An obstacle sensor plugs into a small quadcopter's back. This is its lower half: it carries the circuit board and makes the plug.

Datum: ground under the craft's middle; y rearward, z up.

- Collar in the craft: 14.94 × 8.54 mm at z = 49.7, centred at (0, 1.3), tapering 0.6° down to z = 45. On its rear wall two ribs, 1.2 mm wide and 1.5 mm deep, stand at x = ±4.9.
- In front, a deck edge at y = -3.15 has its underside at z = 48.4, with a gap 5.8 mm wide below.
- Socket: 8 × 2 mm, top at z = 47.3. The board's pins end at z = 44.7 and need protection. Turned round, they must not reach the socket.
- The craft's skin is at z = 52.4. Over the collar it has a hole, 15.06 × 8.66 mm, with a notch in front for a hook, 5.6 mm wide and reaching to y = -4.
- Board: underside at z = 60.2; 1.4 mm screws from below at (±5.6, -13.2).
- Upper half: seam at z = 64.5, 21.8 mm wide, y = -15.2 to 7.7, bulging to x = ±15.3 at y = -7.1. 3 mm emitters look out on the seam at both sides and the rear.
- A front cap slips over the end, inside 19.96 × 12.76 mm.
- It comes off by hand. 100,000 a year.

The plug has to guide, key and hold, so I mould it in one piece with the housing. ABS bends enough for a hook.

The plug tapers with the collar, 0.06 mm clear a side, and ends at z = 44.3, so it shrouds the pins by 0.4 mm. Slots in its rear wall take the two ribs. Turned round, the solid front wall lands on the ribs and the pins stay more than 2 mm above the socket.

The hook is 5 mm wide at its root, 1.1 mm thick and 9.4 mm long from the housing's floor to its crest, which catches 0.55 mm under the deck. Bending it that far strains the root by at most 1.5 × 1.1 × 0.55 / 9.4² = 1.0%. The upper side of the crest is a ramp, so a pull frees it; its force is to be tested.

A round stem, 13 mm across, encloses the hook's upper part and ends 0.5 mm above the craft's skin. Two towers and two ledges carry the board. The emitters' ports are half-rounds on the seam, so they draw straight, and a spigot in front takes the cap.

The towers start at z = 58.2, inside the floor and above the spigot's underside at 58.15, so the cap closes on the housing's shoulder at y = -15.2. Their feet reach y = -15.65: started at z = 57.9, they would hang 0.25 mm below the spigot and stop the cap 0.45 mm short.

The part in FreeCAD (millimetres):

```python
"""Sensor base. With the notched round stem and the oblong plug, which the skin's hole and the collar guide for 5 mm before its pins meet their socket."""

import math
import FreeCAD as App
import Part
from FreeCAD import Vector

THIN = 1.1
DRAFT, PIN_DRAFT, SHUT_DRAFT = 1.0, 0.6, 3.0  # walls; ribs and core pins; gaps in a wall, where the mould's halves shut on each other
PLAY = 0.2  # between mouldings that move on each other
SMALL_HOLE = 1.7
SMALL_SINK = 3.0
DECK = 1.2  # thickness of the craft's deck
SILL_REAR = [(14.0, 49.6), (32.0, 48.9), (46.0, 47.5), (52.0, 46.2), (63.0, 42.2)]
PLUG_W, PLUG_L, PLUG_Y = 15.0, 8.6, 1.3  # the obstacle sensor's oblong plug
PLUG_END_Z = 44.3
HOOK_W, HOOK_SLIT, HOOK_BARB, HOOK_CREST_Z, HOOK_END_Z = 5.0, 1.2, 0.6, 47.8, 46.0  # catches under the deck
PLUG_KEY_X = 4.9
PLUG_KEY_W = 1.2
PLUG_SLOT_Z = 50.3
PLUG_FRONT_Y = PLUG_Y - PLUG_L / 2
SENSOR_Y, SENSOR_Z, SENSOR_HALF, SENSOR_RISE, SENSOR_R = -7.1, 64.5, 10.9, 7.3, 4.0
SENSOR_CAP_Y = -15.2
SENSOR_BACK_Y = 7.7
SPIGOT_L = 2.6
BULGE_X, BULGE_L, BULGE_RISE, SENSOR_BLEND = 15.3, 13.0, 3.4, 0.8
SKIRT_D, SKIRT_Z, SKIRT_NOTCH, SKIRT_NOTCHES = 13.0, 52.9, (1.0, 1.6), (-22, 0, 22, 158, 180, 202)
SENSOR_BOARD_Z, SENSOR_SCREWS = 60.2, [(-5.6, -13.2), (5.6, -13.2)]
LED_D = 3.0
ORIGIN, X, Y, Z = Vector(0, 0, 0), Vector(1, 0, 0), Vector(0, 1, 0), Vector(0, 0, 1)


def slope(angle):
    return math.tan(math.radians(angle))


def block(x0, x1, y0, y1, z0, z1):
    return Part.makeBox(x1 - x0, y1 - y0, z1 - z0, Vector(x0, y0, z0))


def corners(plan, inset, z):
    """Start, middle, end and centre of the arc at each corner (x, y, radius) of a convex, counterclockwise plan."""
    points = [Vector(x, y, z) for x, y, radius in plan]
    arcs = []
    for i, point in enumerate(points):
        a = (point - points[i - 1]).normalize()
        b = (points[(i + 1) % len(points)] - point).normalize()
        sine = a.cross(b).z
        inward = (b - a) * (1 / sine)
        radius = plan[i][2] - inset if plan[i][2] else 0.0
        tip = point + inward * inset
        reach = radius * sine / (1 + a.dot(b))
        centre = tip + inward * radius
        middle = centre - (b - a).normalize() * radius
        arcs.append((tip - a * reach, middle, tip + b * reach, centre))
    return arcs


def outline(arcs):
    """A flat polygon, its corners rounded."""
    edges = []
    for i, (start, middle, end, centre) in enumerate(arcs):
        edges.append(Part.LineSegment(arcs[i - 1][2], start).toShape())
        if start != end:
            edges.append(Part.Arc(start, middle, end).toShape())
    return Part.Face(Part.Wire(edges))


def oblong(x0, x1, y0, y1, radius=0.0):
    return [(x0, y0, radius), (x1, y0, radius), (x1, y1, radius), (x0, y1, radius)]


def prism(plan, z0, z1, draft=0.0):
    """The plan as it is at z0, drawn to z1; it narrows by the draft on the way."""
    foot = corners(plan, 0, z0)
    if not draft:
        return outline(foot).extrude(Vector(0, 0, z1 - z0))
    head = corners(plan, abs(z1 - z0) * slope(draft), z1)
    faces = [outline(foot), outline(head)]
    for i, (a, b) in enumerate(zip(foot, head)):
        last_a, last_b = foot[i - 1][2], head[i - 1][2]
        faces.append(Part.Face(Part.makePolygon([last_a, a[0], b[0], last_b, last_a])))
        if plan[i][2]:
            angle = math.degrees((a[0] - a[3]).getAngle(a[2] - a[3]))
            faces.append(Part.LineSegment(a[0], b[0]).toShape().revolve(a[3], Z, angle))
    return Part.makeSolid(Part.makeShell(faces))


def rib(x0, x1, y0, y1, z0, z1, draft=PIN_DRAFT):
    return prism(oblong(x0, x1, y0, y1), z0, z1, draft)


def wall_gap(x0, x1, y0, y1, bottom, mouth):
    """A notch whose sizes hold at its bottom, and which widens toward its mouth."""
    return rib(x0, x1, y0, y1, bottom, mouth, -SHUT_DRAFT)


def pins(spots, d, z0, z1, draft=PIN_DRAFT):
    """Bosses or core pins, d across at z0, which narrow toward z1."""
    length, way = abs(z1 - z0), Vector(0, 0, math.copysign(1, z1 - z0))
    feet = [Vector(x, y, z0) for x, y in spots]
    return [
        Part.makeCone(d / 2, d / 2 - length * slope(draft), length, foot, way) if draft else Part.makeCylinder(d / 2, length, foot, way)
        for foot in feet
    ]


def both(shape):
    return [shape, shape.mirror(ORIGIN, X)]


def along_y(plan, y0, y1):
    return prism(plan, -y0, -y1).rotated(ORIGIN, X, 90)


def sensor_plan(inset):
    """The housing's section, which leans in from the seam both ways."""
    half, rise, radius = SENSOR_HALF - inset, SENSOR_RISE - inset, SENSOR_R - inset
    lean = rise * slope(1.5)
    points = [(half, 0), (half - lean, rise), (lean - half, rise), (-half, 0), (lean - half, -rise), (half - lean, -rise)]
    return [(x, z + SENSOR_Z, radius if z else 0.0) for x, z in points]


def sensor_body(side, inset):
    """The hood (1) or the base (-1), with its side bulges and the spigot for the cap."""
    back_wall = block(-20, 20, 0, 10, -20, 20).rotated(ORIGIN, X, side * 1.5).translated(Vector(0, SENSOR_BACK_Y - inset, SENSOR_Z))
    body = along_y(sensor_plan(inset), SENSOR_CAP_Y + inset, SENSOR_BACK_Y + 2).cut(back_wall)
    if not inset:
        back = max(body.Faces, key=lambda f: f.CenterOfMass.y)
        body = body.makeFillet(SENSOR_BLEND, back.Edges)
    spigot = along_y(sensor_plan(inset * 1.1 + 0.95), SENSOR_CAP_Y - SPIGOT_L - inset, SENSOR_CAP_Y + 3)
    x, y = BULGE_X - inset, BULGE_L / 2 - inset
    points = [(x, 0.8 - y), (x, y - 0.8), (9, y + 0.3), (-9, y + 0.3), (-x, y - 0.8), (-x, 0.8 - y), (-9, -y - 0.3), (9, -y - 0.3)]
    plan = [(px, py + SENSOR_Y, 3.2 - inset if abs(px) > 10 else 0.0) for px, py in points]
    bulges = prism(plan, SENSOR_Z - side * (0.5 + inset), SENSOR_Z + side * (BULGE_RISE - inset * 1.1), 3)
    if not inset:
        end = max(bulges.Faces, key=lambda f: side * f.CenterOfMass.z)
        bulges = bulges.makeFillet(SENSOR_BLEND, end.Edges)
    return body.fuse([spigot, bulges]).removeSplitter()


def sensor_eyes():
    """Ports of the side and rear emitters, on the seam."""
    radius = (LED_D + 0.3) / 2
    return [
        Part.makeCylinder(radius, 40, Vector(-20, SENSOR_Y, SENSOR_Z), X),
        Part.makeCylinder(radius, 12, Vector(0, 0, SENSOR_Z), Y),
    ]


def sensor_half(side):
    boss = Part.makeCylinder(5.2 / 2, 1.2, Vector(BULGE_X - 0.8, SENSOR_Y, SENSOR_Z), X)
    half = sensor_body(side, 0).fuse(both(boss)).removeSplitter()
    seam = SENSOR_Z if side > 0 else SENSOR_Z - 20
    half = half.common(block(-20, 20, -20, 20, seam, seam + 20))
    half = half.cut(sensor_body(side, THIN)).removeSplitter()
    return half.cut(sensor_eyes()).removeSplitter()


def plug_plan(inset):
    return oblong(-PLUG_W / 2 + inset, PLUG_W / 2 - inset, PLUG_Y - PLUG_L / 2 + inset, PLUG_Y + PLUG_L / 2 - inset, max(1 - inset, 0.3))


def plug_room():
    return prism(plug_plan(THIN + 0.05), PLUG_END_Z - 0.1, SENSOR_Z - 5, PIN_DRAFT)


def plug_slots():
    """For the collar's keys; they widen toward the plug's end, and so lead the keys in."""
    half = PLUG_KEY_W / 2 + PLAY
    return both(wall_gap(PLUG_KEY_X - half, PLUG_KEY_X + half, PLUG_Y, PLUG_Y + PLUG_L, PLUG_SLOT_Z, PLUG_END_Z - 0.1))


def hook_window():
    """In the floor, over the hook's barb."""
    half = HOOK_W / 2 + 0.3
    return rib(-half, half, PLUG_FRONT_Y - 2.2, PLUG_FRONT_Y + 0.15, SENSOR_Z - SENSOR_RISE + THIN + 0.1, SENSOR_Z - SENSOR_RISE - 0.1)


def plug_hook():
    top, deck, lean = SENSOR_Z - SENSOR_RISE + THIN, SILL_REAR[0][1] - DECK, slope(PIN_DRAFT)
    face = lambda z: PLUG_FRONT_Y + 0.15 - (top + 0.1 - z) * lean
    crest = PLUG_FRONT_Y - 0.1 - HOOK_BARB
    points = [
        (face(top), top), (face(deck), deck), (crest, HOOK_CREST_Z), (crest + 0.01, HOOK_CREST_Z - 0.4), (face(HOOK_END_Z) + 0.2, HOOK_END_Z),
        (face(HOOK_END_Z) + THIN, HOOK_END_Z), (face(top) + THIN, top),
    ]
    profile = Part.Face(Part.makePolygon([Vector(-HOOK_W, y, z) for y, z in points + points[:1]]))
    return profile.extrude(Vector(2 * HOOK_W, 0, 0)).common(rib(-HOOK_W / 2, HOOK_W / 2, -9, 9, top, HOOK_END_Z, SHUT_DRAFT))


floor = SENSOR_Z - SENSOR_RISE
base = sensor_half(-1)

stem = pins([(0, SENSOR_Y)], SKIRT_D, floor + 0.5, SKIRT_Z, DRAFT)[0].cut(pins([(0, SENSOR_Y)], SKIRT_D - 2 * THIN, SKIRT_Z, floor, DRAFT)[0])
notch = rib(4, 8, -SKIRT_NOTCH[0] / 2, SKIRT_NOTCH[0] / 2, SKIRT_Z, SKIRT_Z + SKIRT_NOTCH[1])
notches = [notch.rotated(ORIGIN, Z, angle).translated(Vector(0, SENSOR_Y, 0)) for angle in SKIRT_NOTCHES]
stem = stem.cut(notches + [block(-9, 9, PLUG_Y - PLUG_L / 2 + 0.5, 9, 50, 60)])
base = base.fuse(stem).removeSplitter()

plug = prism(plug_plan(0), floor + 0.8, PLUG_END_Z, PIN_DRAFT)
plug = plug.makeChamfer(0.4, [e for e in plug.Edges if abs(e.CenterOfMass.z - PLUG_END_Z) < 0.01])
base = base.fuse(plug).removeSplitter()
base = base.cut([plug_room(), *plug_slots(), hook_window()]).removeSplitter()
base = base.cut(rib(-HOOK_W / 2 - HOOK_SLIT, HOOK_W / 2 + HOOK_SLIT, PLUG_FRONT_Y - 1, PLUG_Y, floor, PLUG_END_Z - 0.1, -PIN_DRAFT)).removeSplitter()
base = base.fuse([plug_hook(), block(-PLUG_W / 2 + 0.5, PLUG_W / 2 - 0.5, PLUG_FRONT_Y + 0.5, PLUG_Y - 1.4, floor, floor + THIN)]).removeSplitter()

# Screw towers and ledges under the board; the towers start above the spigot's underside, out of the cap's way
base = base.fuse(pins(SENSOR_SCREWS, SMALL_SINK + 1.9, floor + 1.0, SENSOR_BOARD_Z)).removeSplitter()
base = base.fuse(both(rib(5, 6.2, PLUG_Y + 3.4, SENSOR_BACK_Y - 0.5, floor + 0.6, SENSOR_BOARD_Z))).removeSplitter()
base = base.cut(pins(SENSOR_SCREWS, SMALL_SINK, floor - 0.3, SENSOR_BOARD_Z - THIN, 0)).removeSplitter()
base = base.cut(pins(SENSOR_SCREWS, SMALL_HOLE, floor, SENSOR_BOARD_Z, 0)).removeSplitter()

result = base
Part.show(result)
```
